Rear half of the ball in a toy robot's left shoulder. Origin at the ball's centre, X outward along the swing axis, Z forward; the halves meet at Z 0.
- Torso: a bore of 8.2 mm round the X axis, whose inner land is at X -11.3 and whose outside is near X -7.2. An 8 x 1 O-ring lies in the bore's inner end, which is widened to 9.56 mm from X -11.3 to X -10. The shoulder turns in it without end and must not pull out.
- Front half: a pivot 4.5 mm across along Z, ending at Z -4.48, with a pilot for a 2 x 8 screw.
- Arm link on that pivot: 7.4 mm thick about Z 0 and 8.8 mm wide, hanging down at rest and spreading 80 degrees outward. A 5 x 1 O-ring on its rear face needs squeezing to 0.78 mm.
- The child may lift the 250 g toy by the hand, 52 mm from the centre.
- Made 100,000 times a year.

The torso traps whatever is inside its wall, so this half carries half of a peg: 8 mm across, with a 12 mm flange beyond X -11.5 and a thrust collar at X -6.95. There is no stop in the swing, so there is none to break.

The ball has a radius of 12.8 mm and a 1.7 mm wall, in ABS, moulded and drawn along Z. Inside, a round boss 7.4 mm across ends at Z -4.48. It meets the pivot there and leaves 0.78 mm to the link's rear face, which is the squeeze the O-ring needs. The screw therefore closes hard on plastic, and the friction doesn't depend on how far it is tightened.

The screw head sinks into a well in the boss on a 1.2 mm floor, and 6.8 mm of screw goes into the pivot. A slot 3.9 mm deep from the seam lets the link out, with 0.2 mm beside it. Its lower end stops the arm at rest.

The model, in CadQuery:

```python
"""Left shoulder rear."""

import math
import cadquery as cq

LIMB_WALL = 1.7
DRAFT = 0.75  # bosses and ribs
FAR = 45  # beyond every shell
PLAY = 0.2  # beside the link in its slot
CLEAR_D = 2.3
WELL_D = 4.2
WELL_FLOOR = 1.2
SHOULDER_R = 12.8
SHOULDER_BASE = -6.3
SHOULDER_BASE_R = 11.6
PEG_D, PEG_FACE, PEG_FLANGE, PEG_END, PEG_FLANGE_D = 8, -6.95, -11.5, -13.8, 12
RING_GLAND = 0.78
LINK_T = 7.4
LINK_W = 8.8
SLOT_TOP = 2.5
PIVOT_SEAT = -LINK_T / 2 - RING_GLAND


def slope(degrees):
    return math.tan(math.radians(degrees))


def pin(d, start, end, draft=DRAFT):
    """A round boss or hole down along Z, d across at its start, widening by the draft."""
    length = start - end
    if not draft:
        return cq.Workplane("XY", origin=(0, 0, start)).circle(d / 2).extrude(-length)
    cone = cq.Solid.makeCone(d / 2, d / 2 + length * slope(draft), length, cq.Vector(0, 0, start), cq.Vector(0, 0, -1))
    return cq.Workplane(obj=cone)


def shoulder_ball(inset=0.0):
    r, base = SHOULDER_R - inset, SHOULDER_BASE + inset
    ball = (
        cq.Workplane("XY")
        .moveTo(r, 0)
        .threePointArc((r * math.cos(math.pi / 4), r * math.sin(math.pi / 4)), (0, r))
        .tangentArcPoint((base - 0.5, SHOULDER_BASE_R - inset), relative=False)
        .lineTo(base - 0.5, 0)
        .close()
        .revolve(180, (0, 0, 0), (-1, 0, 0))
    )
    lean = FAR * slope(1)
    kept = (
        cq.Workplane("XZ")
        .polyline([(base - lean, FAR), (base + lean, -FAR), (FAR, -FAR), (FAR, FAR)])
        .close()
        .extrude(FAR, both=True)
    )
    return ball.intersect(kept)


def shoulder_skin():
    r, flange, root = PEG_D / 2, PEG_FLANGE_D / 2, SHOULDER_BASE + 0.5
    # the peg in the torso's wall, with thrust collar and flange
    peg = (
        cq.Workplane("XY")
        .polyline([
            (PEG_END - 0.15, 0),
            (root, 0),
            (root, r + 1.5),
            (PEG_FACE, r + 1.5),
            (PEG_FACE, r),
            (PEG_FLANGE, r),
            (PEG_FLANGE - 0.1, flange),
            (PEG_END + 0.1, flange),
        ])
        .close()
        .revolve(180, (0, 0, 0), (-1, 0, 0))
    )
    return shoulder_ball().union(peg)


def shoulder_room():
    r = LINK_W / 2 - 0.7
    # bears on the link's ring
    return shoulder_ball(LIMB_WALL).cut(pin(2 * r, PIVOT_SEAT, -FAR))


def shoulder_well():
    floor = PIVOT_SEAT - WELL_FLOOR
    return pin(WELL_D, floor, -FAR).union(pin(CLEAR_D, PIVOT_SEAT, floor, 0))


def shoulder_slot():
    """The slot for the link, whose lower end is its stop."""
    return (
        cq.Workplane("XY", origin=(0, 0, 0.5))
        .polyline([
            (-LINK_W / 2, -15),
            (15, -15),
            (15, 15),
            (SLOT_TOP, 15),
            (SLOT_TOP, 7),
            (7, 0),
            (0, -7),
            (-LINK_W / 2, -7),
        ])
        .close()
        .offset2D(0.01, "intersection")
        .extrude(-(0.5 + LINK_T / 2 + PLAY), taper=1)
    )


def make_left_shoulder_rear():
    return (
        shoulder_skin()
        .cut(shoulder_room())
        .cut(shoulder_slot())
        .cut(shoulder_well())
    )


result = make_left_shoulder_rear()
```
